A filling machine's turntable must not bend far when a press pushes on it. This fixed support stands just beneath it and takes the load. Sizes in mm; radii from the table's axis, heights from the deck.

- The table's flat underside is at height 71 and reaches to radius 473. Holes 55 across pass overhead, out to radius 432.
- It must run free with a gap of 0.3. A shim of about 1 under the support sets this.
- A finger may poke down through a passing hole. Under the holes' track, at least 25 must stay open below the table.
- The deck has M8 threads at radius 412, 40 to either side. They begin 2 below its surface and are 10 deep.
- The press's foot begins at radius 492.
- Load: 1500 N downward.
- Spills and wet cleaning are normal.
- Three per machine, 120 a year.

A straight post over the screws would stand under the track of the holes, where a hole's edge could shear a finger against it. So only a nose comes close to the table, and it stands at radius 439 to 462, 7 mm outside the holes. The rest stays 25.3 mm below the table.

The nose is carried by an arm 15 mm high and 38 mm wide. If the table bears on its outer edge, 34 mm from the stem, the stress is 1500 × 34 / (38 × 15² / 6) = 36 N/mm², low for 6061-T6.

The same load tries to tip the foot, which is 32 mm wide. The two M8 screws hold it with 1500 × 34 / 16 = 3200 N between them, well within their strength. Their heads are sunk 7 mm into the 12 mm foot.

The height is 69.7 mm: 71 less shim and gap. Sloped ends on the nose keep a sagging table from catching on an edge. It is milled from solid, since 120 a year pay for no mould, and anodised against spills.

The model, in FreeCAD:

```python
"""Dial support. Its nose stands just clear of the dial's rim, outside the track of the lift holes, and takes the load when a station presses.

The origin is midway between the screws, at radius 412, on the foot's underside, which lies on the shim. x runs outward from the table's axis, z up.
"""

import math
import FreeCAD as App
import Part
from FreeCAD import Vector

DOWN = Vector(0, 0, -1)
CLEARANCE = {3: 3.4, 4: 4.5, 5: 5.5, 6: 6.6, 8: 9, 10: 11, 12: 13.5}
CAP_HEAD = {3: (5.5, 2.5), 4: (7, 3), 5: (8.5, 4), 6: (10, 5), 8: (13, 6), 10: (16, 8), 12: (18, 10)}  # across, key

DECK_Z = 775
DIAL_T = 20
DIAL_Z = 866
SUPPORT_GAP = 0.3
SUPPORT_FOOT_T = 12
SUPPORT_L, SUPPORT_W, SUPPORT_SCREWS, SUPPORT_SEAT = 110, 32, [(0, -80 / 2), (0, 80 / 2)], 5
SUPPORT_NOSE, SUPPORT_ARM, FINGER_ROOM = (27, 50), 15, 25
SHIM_T = 1  # nominal: the fitter picks the shim that leaves the gap


def block(x, y, z):
    """A box; each size is a (from, to) pair."""
    return Part.makeBox(x[1] - x[0], y[1] - y[0], z[1] - z[0], Vector(x[0], y[0], z[0]))


def counterbored(m, point, way, depth, sink):
    hole = Part.makeCylinder(CLEARANCE[m] / 2, depth, point, way)
    head = Part.makeCylinder(math.ceil(CAP_HEAD[m][0] + 1) / 2, sink, point, way)
    return hole.fuse(head)


high = DIAL_Z - DIAL_T - SUPPORT_GAP - DECK_Z - SHIM_T
neck = high - FINGER_ROOM

width = (-SUPPORT_W / 2, SUPPORT_W / 2)
foot = block(width, (-SUPPORT_L / 2, SUPPORT_L / 2), (0, SUPPORT_FOOT_T))
stem = foot.fuse(block(width, (-19, 19), (0, neck))).removeSplitter()
# the two inner corners where the stem meets the foot
corners = [
    e for e in stem.Edges
    if abs(e.CenterOfMass.x) < 0.01
    and abs(abs(e.CenterOfMass.y) - 19) < 0.01
    and abs(e.CenterOfMass.z - SUPPORT_FOOT_T) < 0.01
]
stem = stem.makeFillet(4.5, corners)

nose_points = [(-19, neck), (19, neck), (19, high - 1), (15, high), (-15, high), (-19, high - 1), (-19, neck)]
nose_wire = Part.makePolygon([Vector(SUPPORT_NOSE[0], y, z) for y, z in nose_points])
nose = Part.Face(nose_wire).extrude(Vector(SUPPORT_NOSE[1] - SUPPORT_NOSE[0], 0, 0))

arm = block((0, SUPPORT_NOSE[1]), (-19, 19), (neck - SUPPORT_ARM, neck))

part = stem.fuse(arm).fuse(nose).removeSplitter()
for x, y in SUPPORT_SCREWS:
    part = part.cut(counterbored(8, Vector(x, y, SUPPORT_FOOT_T), DOWN, SUPPORT_FOOT_T, SUPPORT_FOOT_T - SUPPORT_SEAT))

result = part
Part.show(result)
```
